- Two of these, stacked on a robot's circuit board, form the front sensor sockets. Pupils drop modules in by hand, one way round only, and should see the board.
- From the axle's middle (x forward, y left), sockets centre on (64.5, 0) and (44, ±36.5).
- A module's lower part is 23.6 square and 6 high, its front right corner cut by 5.5. It must tilt out without jamming.
- Parts on the board reach x = 39 within y = ±20.
- M3 columns at (65.5, ±25); M2 caster screws at (81, ±7.35).
- An upright wall at x = 47.5 has a tab 18 wide and 3 thick.
- The edge follows the base plate: 155 disc centred on (13, 0), 140 wide, wheel notch ending at x = 26.5.
- Toy-brick holes, 4.8 on an 8 mm pitch, where there is room.
- 1,000 a year.

Two equal layers make a socket as deep as the module's 6 mm, so one drawing in 3 mm clear acrylic serves both. Laser cutting suits the many openings.

Each socket is 25 square with the same 5.5 corner cut. The module has 0.7 mm a side. Its diagonal in section, √(23.6² + 6²) = 24.35, still passes, so it can tilt out. A module turned the wrong way meets the cut corner and stays up.

The middle is open to x = 44 and y = ±21, clear of the parts on the board. The wall's slot is 18.3 × 3.3, an easy fit on its tab.

Seventeen brick holes fill the free areas: nine on the nose, and four on each side on a grid of their own.

The thinnest web, 1.85 mm, lies between the wall slot and the open middle. Screw holes are 3.4 and 2.4.

The part in CadQuery (millimetres):

```python
"""Front socket plate."""

import cadquery as cq

SIDES = (1, -1)  # left, right
SHEET = 3
M3_CLEAR = 3.4
M2_CLEAR = 2.4
TAB_PLAY = 0.3
BRICK_HOLE = 4.8  # takes a toy brick's stud or pin, 8 apart; over the main board it is 6 deep and takes the stud only
DISC_X, DISC_R, DISC_FLAT = 13, 77.5, 70
NOTCH_FRONT = 26.5
CORNER_R = 1.5
FRONT_POST = (65.5, 25)
NOSE_BRICK_HOLES = [(65.5, 40), (73.5, 32), (73.5, 24), (81.5, 16), (81.5, 0)]  # on one grid across the robot
SIDE_BRICK_HOLES = [(33.5, 57), (33.5, 65), (41.5, 65), (49.5, 57), (-30.5, 57)]  # each side has a grid of its own; the last hole lies behind the wheel, off this plate, and is left out below
BAY_HALF = 21
BAY_FRONT = 44
WALL_TAB_HALF = 9
FRONT_WALL_X = 47.5
SOCKET_W, KEY_CUT = 25, 5.5
SOCKET_R = 0.5
CENTRE_SOCKET = (64.5, 0)
SIDE_SOCKET = (44, 36.5)
CASTER_SCREWS = 14.7
FRONT_CASTER_X = 81


def both(*points):
    """Each point and its mirror image about the centre line."""
    return list(dict.fromkeys((x, s * y + 0.0) for x, y in points for s in SIDES))


FRONT_SOCKETS = [CENTRE_SOCKET, *both(SIDE_SOCKET)]
FRONT_CASTER_SCREWS = both((FRONT_CASTER_X, CASTER_SCREWS / 2))


def keyed_square(width, radius):
    """A square whose front right corner is cut off, so that a module fits one way only."""
    h = width / 2
    return (
        cq.Workplane("XY")
        .polyline([(-h, -h), (h - KEY_CUT, -h), (h, KEY_CUT - h), (h, h), (-h, h)])
        .close()
        .extrude(SHEET)
        .edges("|Z")
        .fillet(radius)
    )


# The round chassis with its side flats, from the front of the wheel notches on
front = cq.Workplane("XY", origin=(NOTCH_FRONT, 0, 0)).box(
    2 * DISC_R, 2 * DISC_FLAT, SHEET, centered=(False, True, False)
)
plate = (
    cq.Workplane("XY", origin=(DISC_X, 0, 0))
    .circle(DISC_R)
    .extrude(SHEET)
    .intersect(front)
    .edges("|Z and <X")
    .fillet(CORNER_R)
)

bay = (
    cq.Workplane("XY")
    .box(BAY_FRONT, 2 * BAY_HALF, SHEET, centered=(False, True, False))
    .edges("|Z")
    .fillet(CORNER_R)
)
plate = plate.cut(bay)

socket = keyed_square(SOCKET_W, SOCKET_R)
for x, y in FRONT_SOCKETS:
    plate = plate.cut(socket.translate((x, y, 0)))

result = (
    plate.faces(">Z")
    .workplane(origin=(0, 0, 0))
    .pushPoints([(FRONT_WALL_X, 0)])
    .rect(SHEET + TAB_PLAY, 2 * WALL_TAB_HALF + TAB_PLAY)
    .cutThruAll()
    .pushPoints(both(*NOSE_BRICK_HOLES, *SIDE_BRICK_HOLES[:-1]))
    .hole(BRICK_HOLE)
    .pushPoints(both(FRONT_POST))
    .hole(M3_CLEAR)
    .pushPoints(FRONT_CASTER_SCREWS)
    .hole(M2_CLEAR)
)
```
